Two handles on the front of a rack case draw it out of the rack and steer it back in. Datum: the panel's outer face; mm.

- The panel is 1.5 thick steel with two 4.5 holes, 140 apart, upright one above the other. M4 × 8 screws come through from behind.
- The strip of panel beside the air holes is 25 wide and 176 high.
- The rack's door closes 48 ahead of the panel.
- A filled case may hang on one handle: 270 N straight out at the middle of the grip. Steering adds 250 N sideways, at another time.
- It must take four bare fingers and have no sharp edges.
- Indoor use, thousands of pulls; black. 6,000 a year.

A moulding in black PA6-GF30 suits 6,000 a year and needs no paint. The handle stands 37 mm out: 25 for the fingers and 12 for the grip, 11 inside the door. A large hand's fingers are about 20 thick at the middle knuckle, so a gap of 18 would be 2 short before any play; 25 leaves 5. The opening is about 128 mm long, and its edges are rounded by 1.3.

The bar is 13 wide and cored from behind to 3 mm walls, so it cools evenly. As a simple beam it sees 270 × 140 / 4 = 9,450 N·mm. With a second moment of about 880 mm⁴ that gives about 70 MPa, acceptable for this nylon but worth a pull test.

Screws would soon strip plain plastic, so each foot has a 5.6 mm bore, 8 deep, for a heat-set brass insert. A tapered core runs on above it to avoid a thick lump. Sideways, a foot tips over its 6.5 mm edge: 125 × 31 / 6.5 = about 600 N on each insert. Draft is 1°.

The part in CadQuery (millimetres):

```python
"""Handle. Stands on z = 0, its length along x."""

import cadquery as cq

HANDLE_SPAN = 140
HANDLE_W = 13
HANDLE_H = 37
HANDLE_GAP = 25  # a large hand's fingers are about 20 thick
HANDLE_WALL, HANDLE_EDGE, HANDLE_BORE, INSERT_L, DRAFT = 3, 1.3, 5.6, 8, 1  # cored from behind, with round ribs


def handle_outside():
    return (
        cq.Workplane("XY")
        .slot2D(HANDLE_SPAN + HANDLE_W, HANDLE_W)
        .extrude(HANDLE_H, taper=DRAFT)
        .faces(">Z")
        .edges()
        .fillet(HANDLE_W / 2 - 1)
    )


def finger_edges(half_width):
    return cq.selectors.BoxSelector(
        (-1, -half_width, HANDLE_GAP - 0.1), (1, half_width, HANDLE_GAP + 0.1)
    )


opening = HANDLE_SPAN - HANDLE_BORE - 2 * HANDLE_WALL
window = (
    cq.Sketch()
    .trapezoid(opening, HANDLE_GAP, 90 - 2 * DRAFT)
    .vertices(">Y")
    .fillet(2 * HANDLE_WALL)
)
finger_hole = (
    cq.Workplane("XZ", origin=(0, 0, HANDLE_GAP / 2))
    .placeSketch(window)
    .extrude(HANDLE_W, both=True)
)
handle = handle_outside().cut(finger_hole)
handle = handle.edges(finger_edges(HANDLE_W / 2)).fillet(HANDLE_EDGE)

groove = (
    cq.Workplane("XY")
    .placeSketch(
        cq.Sketch().rect(opening - 1, HANDLE_W - 2 * HANDLE_WALL).vertices().fillet(2.5)
    )
    .extrude(HANDLE_H - HANDLE_WALL, taper=DRAFT)
    .faces(">Z")
    .edges()
    .fillet(1.8)
)
handle = handle.cut(groove)
# the two inner edges, where the groove enters the grip
handle = handle.edges(finger_edges(HANDLE_W / 2 - HANDLE_WALL + 0.5)).fillet(HANDLE_EDGE)

seat = HANDLE_BORE / 2
bore_top = HANDLE_H - HANDLE_WALL - 1
bore = (
    cq.Workplane("XZ")
    .polyline([(0, 0), (seat, 0), (seat, INSERT_L), (seat - 0.2, bore_top), (0, bore_top)])
    .close()
    .revolve(360, (0, 0), (0, 1))
)
for x in (-HANDLE_SPAN / 2, HANDLE_SPAN / 2):
    handle = handle.cut(bore.translate((x, 0, 0)))

result = handle
```
